A storage controller slides into the unit's rear as one box. This part is the box without its rear face.

In mm: x from the bay's middle, y back from the rack's face, z from the unit's underside; points x/y.
- Bay: x ±105, z 43.5 to 86, a fixed steel roof with an air vent 76x40 at 58/692; sockets in front end at y 655.4.
- Board: underside z 49.5, fixed at −92/805, −30/780, 8/818, 3/745, 92/706, 75/815, 78/721, 78/791, −82/678, −82/686, −70/669, −70/711, 0/669, 0/711.
- Through the front: plug 40x17 at x 68, z 60.1; guide pin of 4 at x −82, z 57.1; cooling air to fins 57.5 wide about x −35, z 58.6 to 83.6.
- Rear face, 203 wide: side joints y 830.9, z 51, 74.
- Ejector pivots, both sides: y 846, z 54; 200 N together.
- 3,000 yearly.

The bay already has a steel roof, so the box needs none: floor, two sides and a front wall, bent from 1.0 mm galvanised steel after turret punching. Leaving out the lid saves a sheet and height.

The box is 205 mm wide in a 210 mm bay. A rib 2.2 mm high, pressed outward in each side, guides it with 0.3 mm play. The rib keeps the rest of the side from rubbing on the bay and stiffens the sheet.

The front wall steers the air to the fins through a 57.5 x 25 mm window in line with them. It is no seal: the 1.2 mm gap between its top edge and the roof is 239 mm², a sixth of the window. More air slips round its ends: through the 2.3 mm slots between it and the sides, about 180 mm² together, and through the 2.5 mm gaps beside the box, about 210 mm². In all, that is over two fifths of the window. Above the floor's bends the wall should be 208 mm wide instead of 199, and reach z 85.3 instead of 84.8. That about halves the gaps, and still clears the bay by 1 mm a side and the roof by 0.7 mm. The plug's opening is 2 mm higher and 1.5 mm wider than the plug, and the pin has a 9 mm hole, so the connectors can find each other.

Fourteen 4.2 mm holes take clinched standoffs under the board. At the rear, each side runs on as a lug, 10 mm long, for the ejector's pivot. Screws for the rear face are countersunk, so nothing catches on the bay.

The model, in FreeCAD:

```python
"""Canister. Its front wall sends the air through the processor's fins; it goes on to the ports, and returns beside the memory to the vent in the bay's roof."""

import math

import FreeCAD as App
import Part
from FreeCAD import Vector

T = 1.2
T_THIN = 1.0
T_BOARD = 1.6
HOLE = 3.2
SINK_D = 5.6
SINK_CONE = 120
CLINCH_D = 4.2
SIDES = (-1, 1)
D = 840.9
BAY_Y = 658
SHELF_Z = 42.3
NODE_HALF = 102.5
NODE_Z = SHELF_Z + T
NODE_TOP = 85.3
NODE_BOARD_Z = NODE_Z + 6
PORT_Z = NODE_BOARD_Z + T_BOARD
FACE_HALF = NODE_HALF - T_THIN
NODE_RIB, NODE_RIB_AT = (156, 4, 2.2), (757, 61)
HINGE_Y = 846
HINGE_Z = 54
HINGE_D = 4
CPU_X = -35
CPU_Y = 690
CPU_H = 3
PAD_T = 0.5
SINK_L = 56
SINK_HALF = 40
SINK_BASE = 4
FIN_PITCH = 2.5
FIN_H = 25
FINS = 23
SINK_Z = PORT_Z + CPU_H + PAD_T
LINK_X = 68
LINK_W = 40
LINK_H = 18
GUIDE_PIN_X = -82
GUIDE_PIN_Z = PORT_Z + 6
BACKUP_AT = (78, 756)
LINK_Z = PORT_Z + LINK_H / 2
BACKUP_HOLES = [(0, -35), (0, 35)]
BLOCK_HOLES = [(0, 20), (0, 28)]

NODE_HOLES = [(-92, 805), (-30, 780), (8, 818), (3, 745), (92, 706), (75, 815)]
FOOT_HOLES = [(x + u, y + v) for (x, y), spots in ((BACKUP_AT, BACKUP_HOLES), ((GUIDE_PIN_X, BAY_Y), BLOCK_HOLES)) for u, v in spots]
SINK_HOLES = [(i * (SINK_HALF - 5), k * (SINK_L / 2 - 7)) for i in SIDES for k in SIDES]
NODE_POSTS = NODE_HOLES + FOOT_HOLES + [(CPU_X + u, CPU_Y + v) for u, v in SINK_HOLES]
FACE_SCREWS = [(D - 10, 74), (D - 10, 51)]


def polygon_face(points):
    return Part.Face(Part.makePolygon(points + points[:1]))


def fillet_at(shape, radius, middles):
    """Round the edges that have their middles at the given points."""
    edges = [e for e in shape.Edges if any(e.CenterOfMass.distanceToPoint(m) < 0.01 for m in middles)]
    return shape.makeFillet(radius, edges)


x, y = NODE_HALF, BAY_Y - 2 * T_THIN - 0.2
floor_top = NODE_Z + T_THIN

# Floor and side walls, bent with an inside radius of one thickness
tray = polygon_face([
    Vector(u, BAY_Y, v) for u, v in [
        (-x, NODE_TOP - 2), (-x, NODE_Z), (x, NODE_Z), (x, NODE_TOP - 2),
        (FACE_HALF, NODE_TOP - 2), (FACE_HALF, floor_top),
        (-FACE_HALF, floor_top), (-FACE_HALF, NODE_TOP - 2),
    ]
]).extrude(Vector(0, D - BAY_Y, 0))
middle = (BAY_Y + D) / 2
tray = fillet_at(tray, T_THIN, [Vector(s * FACE_HALF, middle, floor_top) for s in SIDES])
tray = fillet_at(tray, 2 * T_THIN, [Vector(s * x, middle, NODE_Z) for s in SIDES])

# Front wall, with its foot in the floor
front = polygon_face([
    Vector(3 - x, u, v) for u, v in [
        (y, NODE_TOP - 0.5), (y, NODE_Z), (BAY_Y + 5, NODE_Z),
        (BAY_Y + 5, floor_top), (y + T_THIN, floor_top), (y + T_THIN, NODE_TOP - 0.5),
    ]
]).extrude(Vector(2 * (x - 3), 0, 0))
front = fillet_at(front, T_THIN, [Vector(0, y + T_THIN, floor_top)])
front = fillet_at(front, 2 * T_THIN, [Vector(0, y, NODE_Z)])

# Hinge ears
ears = [
    Part.makeBox(T_THIN, HINGE_Y + 5 - D, 12, Vector(s * (x + FACE_HALF) / 2 - T_THIN / 2, D, HINGE_Z - 6))
    for s in SIDES
]
body = tray.multiFuse(ears + [front])

# Side ribs, embossed with walls at 45 degrees
length, width, h = NODE_RIB
rib_y, rib_z = NODE_RIB_AT
straight = (length - width) / 2
rib = polygon_face([
    Vector(x, rib_y - straight, rib_z - width / 2 - h),
    Vector(x, rib_y - straight, rib_z + width / 2 + h),
    Vector(x + h, rib_y - straight, rib_z + width / 2),
    Vector(x + h, rib_y - straight, rib_z - width / 2),
]).extrude(Vector(0, 2 * straight, 0))
for s in SIDES:
    end_y = rib_y + s * straight
    end = polygon_face([
        Vector(x, end_y, rib_z),
        Vector(x + h, end_y, rib_z),
        Vector(x + h, end_y, rib_z + width / 2),
        Vector(x, end_y, rib_z + width / 2 + h),
    ]).revolve(Vector(x, end_y, rib_z), Vector(-s, 0, 0), 180)
    rib = rib.fuse(end)
rib = rib.removeSplitter()
left_rib = rib.mirror(Vector(0, 0, 0), Vector(1, 0, 0))
body = body.fuse(rib).fuse(left_rib)
body = body.cut(rib.translated(Vector(-T_THIN, 0, 0))).cut(left_rib.translated(Vector(T_THIN, 0, 0)))

# Openings in the front wall for the fins, the link and the guide pin
openings = [
    Part.makeBox(w, BAY_Y - y, tall, Vector(u - w / 2, y, v - tall / 2))
    for u, v, w, tall in [
        (CPU_X, SINK_Z + SINK_BASE + FIN_H / 2 - 1, FINS * FIN_PITCH, FIN_H),
        (LINK_X, LINK_Z, LINK_W + 1.5, LINK_H + 1),
    ]
]
openings.append(Part.makeCylinder(4.5, BAY_Y - y, Vector(GUIDE_PIN_X, y, GUIDE_PIN_Z), Vector(0, 1, 0)))
posts = [
    Part.makeCylinder(CLINCH_D / 2, PORT_Z - NODE_Z, Vector(u, v, NODE_Z))
    for u, v in NODE_POSTS
]
hinges = Part.makeCylinder((HINGE_D + 0.2) / 2, 2 * (x + 1), Vector(-x - 1, HINGE_Y, HINGE_Z), Vector(1, 0, 0))
for tool in openings + posts + [hinges]:
    body = body.cut(tool)

# Countersunk screws in the side walls
sink_depth = SINK_D / 2 / math.tan(math.radians(SINK_CONE / 2))
for s in SIDES:
    inward = Vector(-s, 0, 0)
    for v, z in FACE_SCREWS:
        at = Vector(s * x, v, z)
        body = body.cut(Part.makeCylinder(HOLE / 2, 3, at, inward))
        body = body.cut(Part.makeCone(SINK_D / 2, 0, sink_depth, at, inward))

result = body.removeSplitter()
Part.show(result)
```
